In a walking toy, one moving member is made of two straws at a right angle: a long link and a leg that pushes on the floor. This piece joins them at the crank pin.

- It turns on a pin 6.1 mm in diameter at 100 rpm, dry. Neighbouring rings on the pin, 4 mm wide, leave it 4.4 mm.
- Both straws have a 5.5 mm bore. Their ends lie 5.2 mm from the pin's axis, in one plane square to the pin. That plane may lie up to 1 mm from the piece's middle.
- When the foot is caught in mid-stride, the motor stalls and puts 2.7 N on the foot, 51 mm from the pin's axis, square to the leg and in the straws' plane.
- The straws can be pulled off and refitted by hand, without glue.
- 300 a year.

The load that matters is the leg's moment, 2.7 N × 51 mm = 138 N·mm, which has to get round the pin's hole into the link.

The base is a ring, 9 mm outside and 4 mm wide, with a 6.4 mm bore and a barbed 10 mm peg for each straw. Between the pegs its wall is only 1.3 mm. A web across the inside of the angle makes it 2.6 mm there, with a section modulus of 4 × 2.6² / 6 = 4.5 mm³. If the web carried the whole moment, it would see about 30 MPa, below PETG's yield; the bare wall would see about four times that.

The piece is printed flat, so the layers lie in the plane of the bending and run along both pegs. The pegs have flats flush with the ring's face, which puts them 0.4 mm off its middle.

CAD program (CadQuery, mm):

```python
"""Elbow."""

import math

import cadquery as cq

STRAW_D = 6
STRAW_WALL = 0.25
STRAW_BORE = STRAW_D - 2 * STRAW_WALL
PEG_D = STRAW_BORE + 0.1  # it stretches the straw's cut end 1.8%
BARB_D = STRAW_BORE + 0.25  # 4.5% at a crest only, half of where PP yields; a peg 0.15 small still grips a bore 0.05 large
PEG_FLAT = 2.4  # from the axis to the flat that a peg is printed on
FLAT_GAIN = 0.05  # such a peg is this much thicker, to have the girth of a round one (17.6 and 18.0 in a bore of 17.3)
BARB_H = 0.25  # of its square back, behind which the straw closes in
BARB_LAND = 0.4  # one bead, so that the crest prints to size
BARB_RAMP = 1
BARB_RELIEF = 0.8
FIRST_BARB = 3.5  # from the straw's end
PEG_L = 10  # to the lead-in at its tip
RING_D = 9
RING_W = 4
RUNNING_PLAY = 0.3
RING_BORE = PEG_D + 2 * STRAW_WALL + RUNNING_PLAY  # the pin is a straw, filled out to 6.1
LEAD_IN = 0.3
NECK = 5.2  # from a ring's axis to the shoulder that its straw stops on
PEG_RISE = PEG_FLAT - RING_W / 2  # a peg lies this far outboard of its ring's middle, so that its flat is narrow
RIB_D = STRAW_D - 0.3  # over the crests of a tight bore's ribs, which dent a straw; this piece has none
TIP_D = RIB_D - 2 * STRAW_WALL  # of a peg's tip, as narrow as a straw's bore where such ribs dent it
ELBOW_ANGLE = 90


def round_peg(length, first_barb=None, gain=0):
    """A peg along z, from the straw's end at z = 0, with a barb at its tip and, if given."""
    shank, crest, tip = (PEG_D + gain) / 2, (BARB_D + gain) / 2, TIP_D / 2
    root = crest - BARB_H
    last_barb = length - BARB_RAMP - BARB_LAND
    backs = [first_barb, last_barb] if first_barb else [last_barb]
    outline = [(0, 0), (shank, 0), (shank, backs[0] - BARB_RELIEF)]
    for z in backs:
        outline += [(root, z), (crest, z), (crest, z + BARB_LAND), (tip if z == last_barb else root, z + BARB_LAND + BARB_RAMP)]
    outline += [(tip - LEAD_IN, length + LEAD_IN), (0, length + LEAD_IN)]
    return cq.Workplane("XZ").polyline(outline).close().revolve(360, (0, 0), (0, 1))


def flat_peg(neck):
    """A neck along x with a peg beyond it, flat underneath so that it lies on the printer's bed."""
    barbed = round_peg(PEG_L, FIRST_BARB, FLAT_GAIN).rotate((0, 0, 0), (0, 1, 0), 90).translate((neck, 0, 0))
    below = cq.Workplane("XY", origin=(0, 0, -PEG_FLAT)).rect(4 * PEG_L, 2 * STRAW_D).extrude(-STRAW_D)
    shoulder = cq.Workplane("XY", origin=(0, 0, -PEG_FLAT)).box(neck, STRAW_D, RING_W, centered=(False, True, False))
    return barbed.cut(below).union(shoulder)


peg_angles = [0, ELBOW_ANGLE]

peg = flat_peg(NECK).translate((0, 0, PEG_RISE))
ring = cq.Workplane("XY").circle(RING_D / 2).extrude(RING_W / 2, both=True)
for angle in peg_angles:
    ring = ring.union(peg.rotate((0, 0, 0), (0, 0, 1), angle))

# it carries the leg's moment into the link
turn = math.radians(peg_angles[-1])
far_corner = (
    NECK * math.cos(turn) + STRAW_D / 2 * math.sin(turn),
    NECK * math.sin(turn) - STRAW_D / 2 * math.cos(turn),
)
web = (
    cq.Workplane("XY")
    .polyline([(0, 0), (NECK, STRAW_D / 2), far_corner])
    .close()
    .extrude(RING_W / 2, both=True)
)
bore = cq.Workplane("XY").circle(RING_BORE / 2).extrude(RING_W, both=True)

result = (
    ring.union(web)
    .cut(bore)
    .edges("%CIRCLE")
    .filter(lambda e: abs(e.radius() - RING_BORE / 2) < 0.01)
    .chamfer(LEAD_IN)
)
```
